- Houses a washing machine's controls and its water inlet.
- Datum: the deck it stands on, z = 0; x from the machine's middle, y to the back.
- Deck: y = 148 to 262, x = -390 (-240 at the back) to 424. Posts for 4.2 mm screws, 16 mm high: (-290, 185), (-88, 230), (118, 205), (378, 205).
- Rotary switches at x = -194, -123 and 228, y = 205: 6 mm shafts, ears at z = 43, screws at (±24, ∓24). They turn 270°, 60° and 270°.
- Drain crank, 11 mm shank: (-52, 205). It turns 195°, and the panel stops it at both ends.
- Lid switch, z = 36: screws at (307, 174), (333, 174). Buzzer screw: (162, 183).
- Garden hose, 16 mm bore, from above at (36, 214), over an open chamber, x = -22 to 94, y = 169 to 239, rim at z = 57.
- Diverter in that chamber: its tab, 14 x 3.2 mm, comes up through the panel at y = 184 and slides from x = 23 to 49 (its middle); the panel stops it at both ends.
- A lid's levers enter at x = 320 and 384. Its 7 mm hinge pins, at y = 138, lie just below the deck's face in notches open upward, x = 42 to 52 and 400 to 410, where the deck runs forward beside the lid; the panel keeps them in. Open to 98°, the lid leans on the panel.
- 230 V inside, splashes outside.
- 200,000 a year.

Live switches and a water inlet share this part, so it is flame-retardant ABS, moulded with 2.4 mm walls, and most of its shape leads water away.

The fascia falls 3° toward an open front, so nothing pools on it except in the wells of two panel screws, which hold about 3 ml each; what seeps past the screws there runs down their posts to the deck. Each shaft comes up through a level plinth, about 45 mm across, with a collar 5 mm high round the hole; water on the plinth would have to climb it. Five notches along the foot drain the deck, and the buzzer is heard through them.

The hose pushes onto an upright spigot. Around its outlet a skirt hangs down inside the chamber to z = 24, so spray runs back in instead of over the chamber's rim.

Posts for the switches, buzzer and lid switch hang from the underside, so these are all screwed in from below before the panel goes on. A sleeve and a stop for the drain crank are moulded in too. Tick marks, 0.5 mm deep, save a printed dial.

CAD program (build123d, mm):

```python
"""Control panel. z counts from the floor under the machine: the deck, z = 0 in the brief, is at DECK_Z = 863."""

import functools
import math
from build123d import *

WALL, THIN_WALL = 3, 2.4
DRAFT = 1.5
PILOT = {3.5: 2.8, 4.2: 3.4, 4.8: 3.9, 6.3: 5}  # thread-forming screws in plastic
CLEAR = {3.5: 4, 4.2: 4.8, 4.8: 5.4, 6.3: 7}
PULSATOR_AT = (-203, 0)
RUNNING_PLAY = 0.3
TOP_Z = 825
FRAME_R, FRAME_END, FRAME_BACK, FRAME_KNEE = 240, 424, 262, -240
DECK_Z = TOP_Z + 38
SPIN_LID_X = (52, 400)
OUTER_HINGE = (138, DECK_Z - 3.7)
BRAKE_LUG_X = 384
LID_ARM_X = 320
PANEL_Y, PANEL_Z, PANEL_SLOPE, FASCIA, FASCIA_Z, FASCIA_FALL = 151, 920, 10, (-230, 270, 110, 240), 923, 3
DIAL_D, COLLAR_D, COLLAR_H, WEEP_HOLES = 46, (15, 19), 5, (-160, -60, 130, 162, 194)
KNOB_Y = 205
KNOB_D = 50
KNOB_SHAFT_D = 6
TIMER_EAR = 24
WASH_TIMER_X, SELECTOR_X, DRAIN_KNOB_X, SPIN_TIMER_X, BUZZER_X = -194, -123, -52, 228, 162
TIMER_TURN = 270
SELECTOR_TURN = 60
DRAIN_TURN = 195
CRANK_SHANK_D = 11
TIMER_Z, PANEL_POST_Z = FASCIA_Z - 17, DECK_Z + 16
PANEL_SCREWS = [(-290, 185), (-88, 230), (118, 205), (378, 205)]
INLET_AT, INLET_D, INLET_TOP, DIVERTER_Y, DIVERTER_TRAVEL = (36, 214), 16, 956, 184, 26  # spigot for a 5/8 inch hose
BASIN = (-22, 94, 169, 239)
BASIN_WALL = 2.8
BASIN_Z = DECK_Z + 20


def tan(angle):
    return math.tan(math.radians(angle))


def polar(radius, angle, centre=(0, 0)):
    return centre[0] + radius * math.cos(math.radians(angle)), centre[1] + radius * math.sin(math.radians(angle))


def outline(corners, radius=0):
    """A closed outline through corners (u, v) or (u, v, radius)."""
    face = Face(Wire.make_polygon([c[:2] for c in corners]))
    face = face if face.normal_at().Z > 0 else Face(Wire.make_polygon([c[:2] for c in corners[::-1]]))
    for corner in corners:
        if r := corner[2] if len(corner) > 2 else radius:
            face = face.fillet_2d(r, [face.vertices().sort_by_distance(corner[:2])[0]])
    return face


def rectangle(x0, x1, y0, y1, radius=0, grow=0):
    return outline([(x0 - grow, y0 - grow), (x1 + grow, y0 - grow), (x1 + grow, y1 + grow), (x0 - grow, y1 + grow)], radius and max(radius + grow, 0.5))


def grown(face, amount):
    return Face(face.outer_wire().offset_2d(amount)) if amount else face


def drafted(face, z0, z1, angle=DRAFT, edge=0):
    """The outline drawn from z0, where it has its true size, to z1, narrowing by the draft. edge rounds the far end."""
    face = face if face.normal_at().Z > 0 else -face
    prism = Solid.extrude_taper(face, (0, 0, abs(z1 - z0)), angle) if angle else Solid.extrude(face, (0, 0, abs(z1 - z0)))
    if edge:
        prism = prism.fillet(edge, prism.faces().sort_by(Axis.Z)[-1].edges())
    return (prism if z1 > z0 else prism.mirror(Plane.XY)).translate((0, 0, z0))


def block(x0, x1, y0, y1, z0, z1):
    return Solid.make_box(x1 - x0, y1 - y0, z1 - z0, Plane((x0, y0, z0)))


def turned(profile, at=(0, 0), start=0, end=360):
    """A profile of (radius, z) or (radius, z, corner radius), revolved about an upright axis."""
    return Solid.revolve(Plane.XZ * outline(profile), end - start, Axis.Z).rotate(Axis.Z, start).translate((*at, 0))


def peg(d, z0, z1, at=(0, 0), angle=0):
    """A round boss or hole, d across at z0, narrowing by the draft toward z1."""
    return turned([(0, z0), (d / 2, z0), (d / 2 - abs(z1 - z0) * tan(angle), z1), (0, z1)], at)


def pilot(screw, mouth_z, end_z, at=(0, 0)):
    """The cored hole that a thread-forming screw cuts its way into."""
    return peg(PILOT[screw] + 0.1, mouth_z, end_z, at, 0.5)


def ring(inner_d, outer_d, z0, z1, at=(0, 0), angle=0, start=0, end=360):
    """A collar that thins by the draft on both sides from z0 toward z1."""
    lean = abs(z1 - z0) * tan(angle)
    return turned([(inner_d / 2, z0), (outer_d / 2, z0), (outer_d / 2 - lean, z1), (inner_d / 2 + lean, z1)], at, start, end)


def cut(*solids):
    add(list(solids), mode=Mode.SUBTRACT)


def join(*solids):
    add(list(solids))


TIMER_POSTS = [(x + s * TIMER_EAR, KNOB_Y - s * TIMER_EAR) for x in (WASH_TIMER_X, SELECTOR_X, SPIN_TIMER_X) for s in (-1, 1)]
BUZZER_POST, SWITCH_POSTS, SWITCH_Z = (BUZZER_X, KNOB_Y - 22), [(LID_ARM_X + s * 13, 174) for s in (-1, 1)], OUTER_HINGE[1] + 40


def sharp_corners(face):
    way = lambda edge, v: edge.tangent_at(0 if (edge @ 0 - v.center()).length < 1e-4 else 1)
    meeting = lambda v: [way(e, v) for e in face.edges() if any((p.center() - v.center()).length < 1e-4 for p in e.vertices())]
    return [v for v in face.vertices() if len(m := meeting(v)) == 2 and m[0].cross(m[1]).length > 0.05]


@functools.cache
def frame_plan():
    x, knee = PULSATOR_AT[0], (FRAME_KNEE, FRAME_BACK)
    touch = math.degrees(math.atan2(knee[1], knee[0] - x) + math.acos(FRAME_R / math.dist(knee, PULSATOR_AT)))
    with BuildSketch() as plan:
        with BuildLine():
            Polyline((x, -FRAME_R), (FRAME_END, -FRAME_R), (FRAME_END, FRAME_BACK), knee, polar(FRAME_R, touch, PULSATOR_AT))
            ThreePointArc(polar(FRAME_R, touch, PULSATOR_AT), (x - FRAME_R, 0), (x, -FRAME_R))
        make_face()
        fillet(sharp_corners(plan.face()), 30)
    return plan.face()


def basin_room(z):
    """The inside of the inlet's chamber, at the height z."""
    return rectangle(*BASIN, 7, (z - DECK_Z + 1) * tan(0.6) - BASIN_WALL)


def fascia_z(y):
    """The fascia falls toward its open front, and sheds water over the panel's edge."""
    return FASCIA_Z - 1 - (FASCIA[3] - y) * tan(FASCIA_FALL)


def fascia_plane(x, inset=0):
    return Plane((x, KNOB_Y, fascia_z(KNOB_Y) - inset), x_dir=(1, 0, 0), z_dir=(0, -tan(FASCIA_FALL), 1))


KNOBS = {WASH_TIMER_X: (TIMER_TURN, 5), SELECTOR_X: (SELECTOR_TURN, 2), DRAIN_KNOB_X: (DRAIN_TURN, 1), SPIN_TIMER_X: (TIMER_TURN, 10)}  # their turns and steps


@functools.cache
def panel_form(inset):
    """Level plinths stand out of the fascia: one under each knob, and one over the inlet's chamber."""
    with BuildSketch() as plan:
        add(grown(frame_plan(), -7.5))
        add(rectangle(-500, 500, -300, PANEL_Y), mode=Mode.SUBTRACT)
        fillet(sharp_corners(plan.face()), 16)
    slope = Plane((0, PANEL_Y, PANEL_Z - inset), x_dir=(1, 0, 0), z_dir=(0, -tan(PANEL_SLOPE), 1))
    body = drafted(grown(plan.face(), -inset), DECK_Z - inset, INLET_TOP, 3).split(slope, Keep.BOTTOM)
    body = body.fillet(7 - inset, body.faces().sort_by(Axis.Z)[-1].edges())
    low, level = FASCIA_Z - 12, FASCIA_Z - inset
    recess = drafted(rectangle(*FASCIA, 30, inset + 1), INLET_TOP - 10, low, 3).split(fascia_plane(0, inset), Keep.TOP)
    plinths = [*[peg(DIAL_D - 2 * inset, low, level, (x, KNOB_Y), 3) for x in KNOBS], drafted(rectangle(*BASIN[:3], FRAME_BACK, 7, 4.3 - inset), low, level, 3)]
    return body.cut(recess.cut(*plinths),
                    *[peg(11.5 + 2 * inset, INLET_TOP - 10, PANEL_POST_Z + THIN_WALL - inset, at, 0.8) for at in PANEL_SCREWS]).solid()


def panel_notches():
    """In its front wall: for the lid's arm and lug, and along its foot to drain the deck and let the buzzer be heard."""
    notch = lambda x0, x1, top: drafted(rectangle(x0, x1, PANEL_Y - 6, PANEL_Y + 8), DECK_Z - 1, top, 1)
    return [notch(LID_ARM_X - 4, LID_ARM_X + 4, OUTER_HINGE[1] + 20), notch(BRAKE_LUG_X - 4, BRAKE_LUG_X + 7, OUTER_HINGE[1] + 23),
            *[notch(x - 8, x + 8, DECK_Z + 3) for x in WEEP_HOLES]]


CRANK_STOP_R, CRANK_STOP_HALF = (12, 17), 15

under, (x0, x1), drain = FASCIA_Z - THIN_WALL, SPIN_LID_X, (DRAIN_KNOB_X, KNOB_Y)
tick, posts = block(KNOB_D / 2 + 1.5, KNOB_D / 2 + 6.5, -0.6, 0.6, -0.5, 1), TIMER_POSTS + [BUZZER_POST]
skirt_z, skirt = BASIN_Z + 4, lambda z, inset: grown(basin_room(z), -inset)
with BuildPart() as panel:
    add(panel_form(0))
    join(*[drafted(rectangle(a, b, OUTER_HINGE[0] - 7, PANEL_Y + 10, 2), DECK_Z, DECK_Z + WALL, 0) for a, b in ((x0 - 16, x0 - 1), (x1 + 1, x1 + 13))])
    cut(panel_form(THIN_WALL), *panel_notches())
    # Posts for the timers, buzzer and lid switch; the drain crank's sleeve and stop; a collar round each shaft, which rises inside its knob
    join(*[peg(7.6, fascia_z(at[1]) - 1, TIMER_Z, at, 1) for at in posts], *[peg(7.6, PANEL_Z + 2.6, SWITCH_Z, at, 0.6) for at in SWITCH_POSTS],
         peg(CRANK_SHANK_D + 5, under + 1, TIMER_Z, drain, 1),
         ring(2 * CRANK_STOP_R[0] + 1, 2 * CRANK_STOP_R[0] + 7, under + 1, TIMER_Z - 3, drain, 0.6, 90 + CRANK_STOP_HALF, 450 - DRAIN_TURN - CRANK_STOP_HALF),
         *[ring(*COLLAR_D, FASCIA_Z - 1, FASCIA_Z + COLLAR_H, (x, KNOB_Y), 1) for x in KNOBS])
    # The inlet, and a skirt that hangs down inside its chamber to 24 above the deck, so that the jet's spray runs back
    join(drafted(skirt(under, 0.7), under + 0.5, skirt_z, 0.6).cut(drafted(skirt(skirt_z, 2.1), skirt_z - 1, under + 1, 0.6)),
         turned([(0, INLET_TOP), (INLET_D / 2 - 1, INLET_TOP), (INLET_D / 2 - 0.3, INLET_TOP - 2), (INLET_D / 2 + 0.3, under + 1), (INLET_D / 2, BASIN_Z + 18),
                 (0, BASIN_Z + 18)], INLET_AT))
    cut(*[pilot(3.5, TIMER_Z, fascia_z(at[1]) - 2, at) for at in posts], *[pilot(3.5, SWITCH_Z, PANEL_Z, at) for at in SWITCH_POSTS],
        *[peg(KNOB_SHAFT_D + 2, under - 1, FASCIA_Z + 1, (x, KNOB_Y)) for x in (WASH_TIMER_X, SELECTOR_X, SPIN_TIMER_X)],
        peg(CRANK_SHANK_D + RUNNING_PLAY, TIMER_Z, FASCIA_Z + 1, drain, 0.5),
        peg(INLET_D - 4, BASIN_Z + 17, INLET_TOP + 1, INLET_AT, 0.6), *[peg(CLEAR[4.2], PANEL_POST_Z - 1, PANEL_POST_Z + 4, at) for at in PANEL_SCREWS],
        block(INLET_AT[0] - DIVERTER_TRAVEL / 2 - 7, INLET_AT[0] + DIVERTER_TRAVEL / 2 + 7, DIVERTER_Y - 1.8, DIVERTER_Y + 1.8, under - 1, FASCIA_Z + 1),
        *[fascia_plane(x) * tick.rotate(Axis.Z, 90 - turn * k / steps) for x, (turn, steps) in KNOBS.items() for k in range(steps + 1)])

result = panel.part
```
